- Top half of a dashboard robot's base; carries the turning head. 30,000 a year, -20 to 60 °C.
- Datum: swivel axis and table; front at 270°.
- Lower half: 104 mm across, seam 10.4 up; lip 0.9 × 1.1 mm from radius 49.8; 2 mm screws at radius 37.5, 45/135/225/315°, from 7.3.
- Head: 78 mm ball, centre 49.5 up; the bearing housing enters it by a neck opening, 25 mm wide at most and about 21.7 where the housing passes at full nod.
- Bearings, 15 mm, flanges 16.5 × 0.8 outward: 13.7 to 17.7 and 19.9 to 23.9.
- Gear: rim radius 16.7 to 19.2, top 11.4; web top 9.3; hub 13.2 wide, top 13.0; underside 8.1, with a lug down to 6.4 at radius 12.6 to 17.5.
- Motor: 4.28 mm recesses at (-21.6, -9.8) and (-25.3, 17.9), floors at 7.1; the second is a slot, 0.4 longer.
- Board: top 8.8; 1.7 mm screws at radius 42.5, 62/116/240/335°.
- Light strip: 1.4 mm wide, radius 30.6, front 160°.
- USB-C: x -5.5, height 10.4, rear.
- Harness: 2.5 mm, radius 20.6, 111°, height 5.2; from there inwards it drops to 4.7, under the gear's lug.
- Bearings bring 100 N down and 1.9 N m of tilt.

One moulding holds bearings, motor and board, so the gear mesh depends on a single piece. It is PC-ABS for the skin and the heat, with 1.8 mm walls.

The seat is a dish 0.6 mm clear of the ball and 1.6 mm thick. In its middle stands the bearing housing, 19.6 mm across at its top. A moulded bore has draft, which would hold one bearing tighter than the other, so it is moulded undersize and reamed through in one pass to 14.94 mm for a light press. The upper flange rests on the housing and takes the 100 N.

The light slot cuts the roof over 160 degrees, between the seat and the rim. Five ribs bridge it underneath, between the lamps. The tips of the two motor bosses are chamfered and enter the lugs' recesses, which sets the gear centres without a jig. A fork with a 2.3 mm slot grips the harness and keeps it low, under the gear.

CAD program (build123d, mm):

```python
"""Upper shell."""

from functools import cache
from math import cos, degrees, radians, sin, tan
from build123d import *

WALL = 1.8
DRAFT, CORE_DRAFT = 1, 0.6
SEAM_GAP = 0.2
BIG_PILOT = 1.6
BIG_BOSS = 4.2
SMALL_PILOT = 1.35
SMALL_BOSS = 3.7
BOARD_T = 1
BASE_R, SEAM_Z, TOP_Z, BOTTOM_Z = 52, 10.4, 20.2, 1.5
CROWN_R, SHOULDER_R, FLANK_H = 22, 42, 5
FLOOR_Z = BOTTOM_Z + WALL
RIM_WALL, LIP_T, LIP_H, LIP_PLAY, LIP_START, LIP_ARC = 2.2, 0.9, 1.1, 0.15, 116, 308
FOOT_R = 37.5
FOOT_ANGLES = (45, 135, 225, 315)
WELL_TOP = 7.3
GUIDE_R, GUIDE_W, GUIDE_ARC, GUIDE_PLAY = 30.6, 1.4, 160, 0.1
GUIDE_SEAT_Z = 17.8
BRIDGE_T = 1.1
BRIDGE_Z = 14
LED_COUNT = 6
PORT_Y, PORT_WALL = 47.2, 1.2  # flat for the socket and the switch
USB_X, USB_OPENING = -5.5, (9.5, 3.8)  # for a USB Type-C receptacle, 8.94 x 3.26
SWITCH_X = 6.5
SWITCH_SLOT = (3.6, 1.8)
BALL_R = 39
BALL_Z = 49.5
BALL_GAP = 0.6
SEAT_R, SEAT_WALL, SEAT_BOTTOM_Z = BALL_R + BALL_GAP, 1.6, 9.8
MODULE = 0.5
PINION_TEETH = 15
GEAR_TEETH = 75
MESH_PLAY = 0.1
SWIVEL_CENTRES = MODULE * (PINION_TEETH + GEAR_TEETH) / 2 + MESH_PLAY
LUGS = ((-6.5, 2.7), (19.5, -7.5))
SPIGOT_H = 0.6
BEARING_D = 15
BEARING_W = 4
BEARING_FLANGE = (16.5, 0.8)
BEARING_SPAN = 6.2
HOUSING_D = 19.6
FLANGE_ROOM_D = 17
SEAT_PRESS = 0.06
WAVE_FITTED_H = 0.7
GEAR_Z = 8.1
HUB_TOP_Z = 13
BEARING_Z = HUB_TOP_Z + WAVE_FITTED_H
SHOULDER_Z = BEARING_Z + BEARING_SPAN + BEARING_W
SWIVEL_MOTOR_ANGLE, SWIVEL_MOTOR_SKEW, SWIVEL_MOTOR_Z = 187, 68, 7.7
HARNESS_D = 2.5
HARNESS_ANGLE = 111
FORK_R, FORK_W, FORK_Z, FORK_GRIP = 20.6, 6.5, 5.2, 0.2
BASE_BOARD_Z = 7.8
BASE_BOARD_SCREW_R = 42.5
BASE_BOARD_SCREW_ANGLES = (62, 116, 240, 335)
UP = (Align.CENTER, Align.CENTER, Align.MIN)


def polar(r, angle):
    return (r * cos(radians(angle)), r * sin(radians(angle)))


def ring_of(r, angles):
    return [polar(r, a) for a in angles]


def turned(*angles):
    return Locations(*[Rot(0, 0, a) for a in angles])


SWIVEL_MOTOR = Pos(*polar(SWIVEL_CENTRES, SWIVEL_MOTOR_ANGLE), SWIVEL_MOTOR_Z) * Rot(0, 0, SWIVEL_MOTOR_ANGLE - SWIVEL_MOTOR_SKEW)
SWIVEL_LUGS = [tuple((SWIVEL_MOTOR * Pos(*lug)).position)[:2] for lug in LUGS]
LED_ANGLES = [270 + GUIDE_ARC * ((k + 0.5) / LED_COUNT - 0.5) for k in range(LED_COUNT)]
BRIDGE_ANGLES = [(a + b) / 2 for a, b in zip(LED_ANGLES, LED_ANGLES[1:])]


def post(d, tip, root, draft=DRAFT, mode=Mode.ADD):
    """A drafted round post, d across at its tip."""
    radii = (d / 2, d / 2 + abs(root - tip) * tan(radians(draft)))
    with Locations((0, 0, min(tip, root))):
        Cone(*(radii if tip < root else radii[::-1]), abs(root - tip), align=UP, mode=mode)


def rib(length, thick, tip, root, draft=DRAFT, mode=Mode.ADD):
    """A drafted rib, length by thick at its tip."""
    grow = 2 * abs(root - tip) * tan(radians(draft))
    foot = Face.make_rect(length + grow, thick + grow, Plane((0, 0, root), (1, 0, 0), (0, 0, tip - root)))
    add(Solid.extrude_taper(foot, (0, 0, tip - root), draft), mode=mode)


def disc(d, z0, z1, mode=Mode.ADD):
    with Locations((0, 0, min(z0, z1))):
        Cylinder(d / 2, abs(z1 - z0), align=UP, mode=mode)


def pilot(d, mouth, floor):
    """A cored hole for a thread-forming screw, d across at half its depth."""
    post(d - abs(floor - mouth) * tan(radians(CORE_DRAFT)), floor, mouth, CORE_DRAFT, Mode.SUBTRACT)


def spun(points, arc=360, start=0):
    """The solid that an outline of (radius, z) points sweeps about z."""
    outline = Face(Wire.make_polygon([(*polar(r, start), z) for r, z in points]))
    return Solid.revolve(outline, arc, Axis.Z)


def motor_boss(tip, root):
    """A screw boss whose chamfered tip locates a motor's lug; its root lies above its tip."""
    r = BIG_BOSS / 2
    add(spun([(0, tip), (r - 0.25, tip), (r, tip + 0.25), (r + (root - tip) * tan(radians(CORE_DRAFT)), root), (0, root)]))


@cache
def pebble(crown_z, wall=0):
    """The upper or lower half of the base as a solid; with a wall, the room inside it."""
    way, rim_r = 1 if crown_z > SEAM_Z else -1, BASE_R - RIM_WALL * wall / WALL
    rim_z, top_z = SEAM_Z + way * SEAM_GAP / 2, crown_z - way * wall
    port_y = PORT_Y - PORT_WALL * wall / WALL
    with BuildPart() as half:
        with BuildSketch(Plane.XZ):
            with BuildLine():
                Polyline((rim_r, rim_z), (0, rim_z), (0, top_z), (CROWN_R, top_z))
                Bezier((CROWN_R, top_z), (SHOULDER_R, top_z), (rim_r - 0.1, SEAM_Z + way * (FLANK_H - wall)), (rim_r, rim_z))
            make_face()
        revolve(axis=Axis.Z)
        split(bisect_by=Plane((0, port_y, SEAM_Z), z_dir=(0, 1, way * tan(radians(DRAFT)))), keep=Keep.BOTTOM)
    return half.part


def port_openings():
    """The openings for the USB-C socket, which the seam splits, and for the switch lever, just below the seam."""
    with BuildPart() as openings:
        with BuildSketch(Plane.XZ.offset(-PORT_Y - 1)):
            with Locations((USB_X, SEAM_Z)):
                RectangleRounded(*USB_OPENING, 1.6)
            with Locations((SWITCH_X, SEAM_Z - SWITCH_SLOT[1] / 2)):
                Rectangle(*SWITCH_SLOT)
        extrude(amount=PORT_WALL + 1.4)
    return openings.part


def guide_outline(play=0):
    """The light strip; with play, its slot, which has three times that at each end."""
    half = GUIDE_ARC / 2 + degrees(2 * play / GUIDE_R)
    with BuildSketch() as outline:
        SlotArc(Edge.make_circle(GUIDE_R, start_angle=270 - half, end_angle=270 + half), GUIDE_W + 2 * play)
    return outline.sketch


@cache
def make_upper_shell(reamed=True):
    """Moulded with a smaller, drafted bore for the two bearings, which is reamed through in one pass."""
    under_skin, lip_r = TOP_Z - 1.3, BASE_R - RIM_WALL + LIP_T + LIP_PLAY
    with BuildPart() as shell:
        add(pebble(TOP_Z))
        add(pebble(TOP_Z, WALL), mode=Mode.SUBTRACT)
        rebate = [(lip_r - 2, SEAM_Z), (lip_r + 0.03, SEAM_Z), (lip_r, SEAM_Z + LIP_H + 0.2), (lip_r - 2, SEAM_Z + LIP_H + 0.2)]
        add(spun(rebate, LIP_ARC + 1, LIP_START - 0.5), mode=Mode.SUBTRACT)
        add(port_openings(), mode=Mode.SUBTRACT)
        # the dish of the seat
        with BuildPart():
            with Locations((0, 0, BALL_Z)):
                Sphere(SEAT_R + SEAT_WALL)
            disc(2 * BASE_R, SEAT_BOTTOM_Z, under_skin, Mode.INTERSECT)
        # bosses for the shell screws, the board and the motor
        with Locations(*ring_of(FOOT_R, FOOT_ANGLES)):
            post(BIG_BOSS, WELL_TOP, TOP_Z - 2, 0.6)
            pilot(BIG_PILOT, WELL_TOP, TOP_Z - 3)
        with Locations(*ring_of(BASE_BOARD_SCREW_R, BASE_BOARD_SCREW_ANGLES)):
            post(SMALL_BOSS, BASE_BOARD_Z + BOARD_T, TOP_Z - 3.4, 0.6)
            pilot(SMALL_PILOT, BASE_BOARD_Z + BOARD_T, TOP_Z - 4.4)
        for lug, floor_z in zip(SWIVEL_LUGS, (TOP_Z - 4, TOP_Z - 2)):
            with Locations(lug):
                motor_boss(SWIVEL_MOTOR_Z - SPIGOT_H, under_skin)
                pilot(BIG_PILOT, SWIVEL_MOTOR_Z - SPIGOT_H, floor_z)
        # a fork grips the harness, and keeps it below the gear's lug
        with turned(HARNESS_ANGLE), Locations((FORK_R, 0)):
            rib(1.2, FORK_W, FLOOR_Z + 0.5, under_skin, 0.5)
            rib(2, HARNESS_D - FORK_GRIP, FORK_Z + HARNESS_D / 2, FLOOR_Z, mode=Mode.SUBTRACT)
        # the slot of the light strip, and the ribs that bridge it underneath
        with turned(*BRIDGE_ANGLES), Locations((GUIDE_R - 1.5, 0)):
            rib(17, BRIDGE_T, BRIDGE_Z, under_skin, CORE_DRAFT)
        extrude(guide_outline(GUIDE_PLAY).moved(Pos(0, 0, GUIDE_SEAT_Z)), TOP_Z, (0, 0, 1), mode=Mode.SUBTRACT)
        with Locations((0, 0, BALL_Z)):
            Sphere(SEAT_R, mode=Mode.SUBTRACT)
        # bearing housing: a flange lies on each end of its bore
        low, top = BEARING_Z + BEARING_FLANGE[1], SHOULDER_Z - BEARING_FLANGE[1]
        seat_r, mouth_r = (BEARING_D - SEAT_PRESS) / 2, BEARING_D / 2 + 0.25
        low_r, high_r = (seat_r, seat_r) if reamed else (seat_r - 0.28, seat_r - 0.15)
        post(HOUSING_D, top, SEAT_BOTTOM_Z)
        post(FLANGE_ROOM_D, low, GEAR_Z, mode=Mode.SUBTRACT)
        add(spun([(0, low), (mouth_r, low), (low_r, low + mouth_r - low_r), (high_r, top - mouth_r + high_r), (mouth_r, top), (0, top)]), mode=Mode.SUBTRACT)
    return shell.part


result = make_upper_shell()
```
